The electronics box on top of the camera turret needs a removable lid that also carries the antenna. Take the turret's turning axis as origin, x to the side and y to the rear.

The box's flat top is 130 mm wide and runs from y −70 to 86. Its opening is 114 × 140 mm, centred at y 8. M3 threaded inserts sit at (±57, −28) and (±57, 40). The antenna's bulkhead socket has a 6.35 mm thread and belongs at (0, 0), where turning doesn't swing the antenna about. The antenna stands 116 mm tall.

A radio inside gives off 3 W, and there is no fan. Staff take the lid off to reach the radio, so give them something to grip. Dry halls only. We make 50 robots a year, with one lid each.

Sheet metal suits a flat lid that must hold an antenna upright. I chose 2 mm 5052-H32, which bends without cracking; it is laser-cut, bent once and anodised grey.

The lid covers the whole 130 × 156 mm top, so it laps the opening by 8 mm all round. The antenna's hole is 6.5 mm, just over the socket's thread.

The rear edge is turned up on the brake. This lip stiffens the rear edge and stands 11 mm high from the lid's underside. At one end it rises to 18 mm as a finger tab, so the lid can be lifted once its four screws are out.

For the 3 W inside, two curved slots, 4 mm wide, run round the front of the antenna at radii of 28 and 46 mm. Together they open about 900 mm² at the highest point, where warm air collects. They lie over the opening, well clear of the screws. Open slots are acceptable because the robot stays in dry halls.

The model, in CadQuery:

```python
"""Box lid. Its rear edge is turned up, and rises to a finger tab at one end."""

from math import cos, radians, sin
import cadquery as cq

CLEAR = {2: 2.4, 3: 3.4, 4: 4.5, 5: 5.5}
LID_T, LID_W, LID_FRONT, LID_REAR, LID_LIP = 2, 130, -70, 86, 9
LID_SCREWS = [(x, y) for x in (-57, 57) for y in (-28, 40)]
LID_VENTS, LID_VENT_W, LID_VENT_ARC = (28, 46), 4, 170
SMA_HOLE = 6.5

LID_LIP_OUTLINE = [(-LID_W / 2, 0), (LID_W / 2, 0), (LID_W / 2, LID_LIP + 2, 2), (-LID_W / 2 + 26, LID_LIP + 2, 4), (-LID_W / 2 + 10, 2 * LID_LIP, 3), (-LID_W / 2, 2 * LID_LIP, 3)]

# Bent sheet, with an inside bend radius of LID_T
part = (
    cq.Workplane("YZ")
    .moveTo(LID_FRONT, 0)
    .lineTo(LID_REAR - 2 * LID_T, 0)
    .tangentArcPoint((2 * LID_T, 2 * LID_T))
    .lineTo(LID_REAR, 2 * LID_LIP)
    .lineTo(LID_REAR - LID_T, 2 * LID_LIP)
    .lineTo(LID_REAR - LID_T, 2 * LID_T)
    .tangentArcPoint((-LID_T, -LID_T))
    .lineTo(LID_FRONT, LID_T)
    .close()
    .extrude(LID_W / 2, both=True)
)

# Lip outline, seen from the front
lip = cq.Workplane("XZ").polyline([c[:2] for c in LID_LIP_OUTLINE]).close().extrude(LID_W, both=True)
for x, z, radius in LID_LIP_OUTLINE[2:]:
    lip = lip.edges(cq.selectors.NearestToPointSelector((x, 0, z))).fillet(radius)
part = part.intersect(lip)

# SMA and screw holes
part = (
    part.copyWorkplane(cq.Workplane("XY"))
    .pushPoints([(0, 0)])
    .circle(SMA_HOLE / 2)
    .pushPoints(LID_SCREWS)
    .circle(CLEAR[3] / 2)
    .cutBlind(LID_T)
)

# Arc-shaped vents with round ends
end_x, end_y = sin(radians(LID_VENT_ARC / 2)), -cos(radians(LID_VENT_ARC / 2))
for radius in LID_VENTS:
    outer, inner = radius + LID_VENT_W / 2, radius - LID_VENT_W / 2
    vent = (
        cq.Workplane("XY")
        .moveTo(-outer * end_x, outer * end_y)
        .threePointArc((0, -outer), (outer * end_x, outer * end_y))
        .tangentArcPoint((inner * end_x, inner * end_y), relative=False)
        .threePointArc((0, -inner), (-inner * end_x, inner * end_y))
        .tangentArcPoint((-outer * end_x, outer * end_y), relative=False)
        .close()
        .extrude(LID_T)
    )
    part = part.cut(vent)

result = part
```
